- Closes a horizontal check valve in hot acid (10 to 100 °C), where no metal is allowed.
- Sits in a 24.5 mm bore. Its ends are 31 mm apart with the valve shut and 26 mm with it open.
- One end stands on four narrow ledges, 18 to 24.5 mm across; the other on a flat floor with a 20 mm hole.
- Shut, it should push with 0.5 to 1 N: enough to close the valve, yet easy for suction to overcome.
- It must push squarely, so that the valve doesn't tilt.
- The pump's whole 40 L/min flows through its middle.
- Two cycles a second; 800 a year.

PTFE is a poor spring material, but here it only has to give about half a newton. The spring is a turned and bored tube, 24 mm outside and 16 mm inside, with three helical slots cut through the wall on a mandrel. The bore leaves 201 mm² for the flow, about 3.3 m/s.

Three strands start 120° apart, so the push is even round the ring, where a single coil would lean. Each is 4 mm wide and 2 mm thick and runs free for 1⅔ turns. Closed rings, 1.5 mm thick, join them at both ends and bridge the ledges.

Free length is 36 mm, so the spring is pressed 5 mm when shut. At an estimated 0.37 N/mm at room temperature that gives about 1.9 N, and about 3.7 N when open. The slots are 3 mm wide; six along any line give 18 mm of travel, of which the open valve uses 10 mm. Creep of the preload is still to be tested.

Hot acid sets the size of the strands. At 100 °C PTFE keeps only about a third of its stiffness, so the shut valve gets about 0.6 N, enough for the 0.5 N it needs. Strands 1.6 mm thick between three-turn slots 1.85 mm wide would give 0.65 N at room temperature, but only about 0.2 N at 100 °C.

Cold, the spring is too strong: its 1.9 N at room temperature is over the 1 N limit, and at 10 °C it pushes harder still. No PTFE spring keeps within 0.5 to 1 N both hot and cold; one held to 1 N at room temperature would give only about 0.3 N at 100 °C. The lead engineer must choose which limit gives way. This spring keeps the hot one, so the pump's suction must be tested cold.

The part in build123d (millimetres):

```python
"""Valve spring. Three flat strands between closed end rings, so that it pushes squarely; at its free length, 5 more than its room."""

from build123d import *

COIL_D, COIL_BORE, COIL_T, COIL_GAP, COIL_END = 24, 16, 2, 3, 1.5
COIL_STARTS, COIL_TURNS = 3, 2  # at room temperature 0.37 N/mm, 1.9 N on the seat; at 100 C a third of that
COIL_LEAD = COIL_STARTS * (COIL_T + COIL_GAP)
COIL_FREE = COIL_TURNS * COIL_LEAD + COIL_GAP + 2 * COIL_END
UP, CUT = (Align.CENTER, Align.CENTER, Align.MIN), Mode.SUBTRACT


def disc(d, z0, z1, mode=Mode.ADD):
    with Locations((0, 0, z0)):
        Cylinder(d / 2, z1 - z0, align=UP, mode=mode)


with BuildPart() as groove:
    with BuildLine():
        Helix(COIL_LEAD, COIL_LEAD, COIL_D / 2)
    with BuildSketch(Plane.XZ):
        with Locations(((COIL_D + COIL_BORE) / 4, 0)):
            Rectangle(COIL_D - COIL_BORE, COIL_GAP)
    sweep(is_frenet=True)
with BuildPart() as spring:
    disc(COIL_D, 0, COIL_FREE)
    Hole(COIL_BORE / 2)
    for turn in range(COIL_TURNS):
        with Locations((0, 0, COIL_END + COIL_GAP / 2 + turn * COIL_LEAD)), PolarLocations(0, COIL_STARTS):
            add(groove.part, mode=CUT)

result = spring.part
```
